- Forms the left or right wall of a linen drawer under a crib. Each crib has four drawers, so 8,000 walls are needed a year.
- Lengths are from the back face of the drawer front, heights from the wall's own lower edge.
- Front: has a housing 6 mm deep for the wall's end.
- Back: a 12 mm board whose inner face lies at 450 mm, with a rebate 6 mm deep for the wall's other end.
- Bottom: a 6 mm panel with its underside at 10 mm, reaching 5.5 mm past the wall's inner face.
- Runner: steel, 450 mm long and 45 mm high, on the outer face, centred at 40 mm. Its holes, for 3.5 mm screws that reach 8.3 mm into the wall, lie at 90 and 360 mm.
- Load: 50 N in the drawer, half on each wall.
- Room above the lower edge: 117 mm.

The wall has to reach 6 mm into the front and 6 mm into the back's rebate, so it is 450 + 12 = 462 mm long. I make it 105 mm high, which leaves 12 mm free above.

At 25 N a wall, 12 mm MDF is ample. The thickness is set by two other things: the runner's screws reach 8.3 mm in without breaking through, and a groove for the bottom can be 6 mm deep and still leave half the board. The groove is 6.2 mm high, so the 6 mm panel slides in, and it runs the full length, so it can be cut in one straight pass. Almost 10 mm of board stays under it to carry the bottom.

Two 2.5 mm pilot holes for the runner lie 135 mm either side of the middle. Because they are symmetrical, the same piece turned end for end serves as left or right wall. It is sawn, then drilled and grooved, and glued into its neighbours.

The part in OpenSCAD (millimetres):

```openscad
// Drawer side, lying on its outer face.
//
// x = 0 is the middle of its length, 225 behind the drawer front's back face; y rises from its lower edge.

$fn = 96;

SIDES = [-1, 1];
RUNNER = [13, 450, 45];
RUNNER_UP = 40;
DRAWER_HOLES = [90, 360];
BOX_BOARD = 12;
BOX_HIGH = 105;
HOUSING = 6;
BOTTOM = 6;
BOTTOM_UP = 10;
length = RUNNER[1] + 2 * HOUSING;
back = false;
eps = 0.01;

module bottom_groove() {
    translate([-length / 2 - eps, BOTTOM_UP - 0.1, BOX_BOARD - HOUSING])
        cube([length + 2 * eps, BOTTOM + 0.2, HOUSING + eps]);
}

module end_housings() {
    for (s = SIDES)
        translate([s * length / 2 - BOX_BOARD, -eps, BOX_BOARD - HOUSING])
            cube([2 * BOX_BOARD, BOX_HIGH + 2 * eps, HOUSING + eps]);
}

module runner_holes() {
    for (y = DRAWER_HOLES)
        translate([y - RUNNER[1] / 2, RUNNER_UP, -eps])
            cylinder(r = 1.25, h = BOX_BOARD + 2 * eps);
}

difference() {
    translate([-length / 2, 0, 0])
        cube([length, BOX_HIGH, BOX_BOARD]);
    bottom_groove();
    if (back)
        end_housings();
    else
        runner_holes();
}
```
